Design the front edge member of a load carrier's deck frame, which fits between two side rails whose inner faces are 1,520 mm apart. From its middle, 40 mm square ribs meet its rear face at 270 and 520 mm on both sides, and sloping 40 mm braces support it from below at 410 mm; a removable 3 mm deck sheet lies on top, with 10 mm holes for M8 screws at 270 mm each side on the member's centre line. Loads are slid on over this edge, so half of a 500 kg load, 2.5 kN, can rest on its middle, and the 60 machines a year stand outdoors.

Taking only the two braces as supports, 820 mm apart, a 2.5 kN load in the middle gives 2,500 x 820 / 4 = 513 Nm. A 40 x 40 x 2 tube has a section modulus of 3,470 mm³, so the stress is 148 MPa against 235 for S235. The ribs bring it down further. The tube is as high as the ribs, which keeps the deck's seat flat.

The 2 mm wall is too thin for an M8 thread, so two 11 mm holes in the top wall take rivet nuts. They sit 270 mm from the middle, where the moment has fallen to about a third of its peak. They are drilled after welding, because heat would pull them out of line with the sheet.

Both ends are sawn square at 1,520 mm and are closed by the side rails.

The part in FreeCAD (millimetres):

```python
"""Front deck rail. x runs along it from one end, so its middle is at x = 760; y and z start from the tube's centre line, and +z is up."""

import FreeCAD as App
import Part
from FreeCAD import Vector

RAIL = (40, 40, 2)
TUBE = RAIL[0]
RIVET_NUT_D = 11
DECK_W = 1600
RIB_Y = 270
FRONT_BOLTS = (-RIB_Y, RIB_Y)

w, h, wall = RAIL
length = DECK_W - 2 * TUBE


def rounded_bar(w, h, radius):
    bar = Part.makeBox(length, w, h, Vector(0, -w / 2, -h / 2))
    long_edges = [e for e in bar.Edges if abs(e.BoundBox.XLength - length) < 0.01]
    return bar.makeFillet(radius, long_edges)


bar = rounded_bar(w, h, 2 * wall).cut(rounded_bar(w - 2 * wall, h - 2 * wall, wall))

depth = TUBE / 2
for s in FRONT_BOLTS:
    bar = bar.cut(Part.makeCylinder(RIVET_NUT_D / 2, depth, Vector(length / 2 + s, 0, h / 2 - depth)))

result = bar
Part.show(result)
```
